A small gearmotor drives a belt, but its output shaft is too short to reach a second bearing beyond the pulley. This part extends it, so that the gearbox carries less than half of the belt's pull.

All distances are from the gearbox's mounting face:

- Gearbox: a boss 2.5 mm high; a shaft of 8 mm diameter, 22 mm long, with a flat 1 mm deep from 4 mm to its end.
- Pulley: bore 12, from 4 to 25 mm, belt centre at 17.5 mm. Two M4 set screws at 7 mm, a quarter turn apart, must bear on the motor's shaft, one of them on the flat.
- Outer bearing 688 (8 × 16 × 5), from 27 to 32 mm, in a fixed plate. Its inner ring is 10.6 mm across.
- Belt pull 157 N and torque 2.5 N m, both peak; 235 rpm.

Make four a year.

The pulley's bore is 12 mm and the motor's shaft 8 mm, which leaves room for a sleeve with a wall of about 2 mm. I turn it from C45: 11.97 mm outside, 8.02 mm bore, with a journal at the closed end. Sleeve and bore are cut in one holding, so that they run true together.

It starts at 3 mm, half a millimetre clear of the boss, and is 29 mm long. The bore is 20.5 mm deep, so the motor's shaft ends 1.5 mm short of its floor.

Two slots, 4.5 mm wide and open at the end, let the set screws through to the shaft and its flat. The torque thus goes straight from shaft to pulley, and the sleeve only bends.

The 8.006 mm journal is a light press in the bearing. A 10 mm neck beside it touches the inner ring only. Between gearbox face and bearing centre, the bearing takes 157 × 17.5/29.5 = 93 N and the gearbox 64 N.

The part in build123d (millimetres):

```python
"""Pulley shaft. A sleeve over the gearbox's shaft, with a journal beyond the belt. The pulley's set screws pass through its two slots. The gearbox's mounting face lies at z = 89."""

import math
from build123d import *

MOTOR_SHAFT = 8
SLEEVE_D, SLEEVE_FROM, SLEEVE_DEEP, SLEEVE_NECK, SLEEVE_SLOT = 12, 92, 20.5, (10, 1.5), (4.5, 6.5)  # the motor pulley's shaft
CHEEK_AT = 116
CHEEK_BEARING = (8, 10.6, 16, 5)


def tan(a):
    return math.tan(math.radians(a))


LEAD_IN = 0.5


def turned_profile(points):
    """Revolves an outline of (diameter, z) points about z."""
    with BuildSketch(Plane.XZ, mode=Mode.PRIVATE) as section:
        Polygon(*[(d / 2, z) for d, z in points], align=None)
    revolve(section.sketch, Axis.Z)


JOURNAL = CHEEK_BEARING[0] + 0.006
SLEEVE_SEAT = SLEEVE_D - 0.03
SLEEVE_TO, SLEEVE_BORE = CHEEK_AT + CHEEK_BEARING[3], MOTOR_SHAFT + 0.02
SLEEVE_OUTLINE = [(SLEEVE_SEAT - 2 * LEAD_IN, SLEEVE_FROM), (SLEEVE_SEAT, SLEEVE_FROM + LEAD_IN), (SLEEVE_SEAT, CHEEK_AT - SLEEVE_NECK[1]), (SLEEVE_NECK[0], CHEEK_AT - LEAD_IN),
                  (SLEEVE_NECK[0], CHEEK_AT), (JOURNAL, CHEEK_AT), (JOURNAL, SLEEVE_TO - LEAD_IN), (JOURNAL - 2 * LEAD_IN, SLEEVE_TO)]

bore, floor = SLEEVE_BORE, SLEEVE_FROM + SLEEVE_DEEP
with BuildPart() as part:
    turned_profile([(0, floor + bore / 2 / tan(59)), (bore, floor), (bore, SLEEVE_FROM + LEAD_IN), (bore + 2 * LEAD_IN, SLEEVE_FROM), *SLEEVE_OUTLINE, (0, SLEEVE_TO)])
    with Locations(*[Pos(0, 0, SLEEVE_FROM) * Rot(0, 0, a) for a in (0, 90)]):
        Box(SLEEVE_D, *SLEEVE_SLOT, align=(Align.MIN, Align.CENTER, Align.MIN), mode=Mode.SUBTRACT)

result = part.part
```
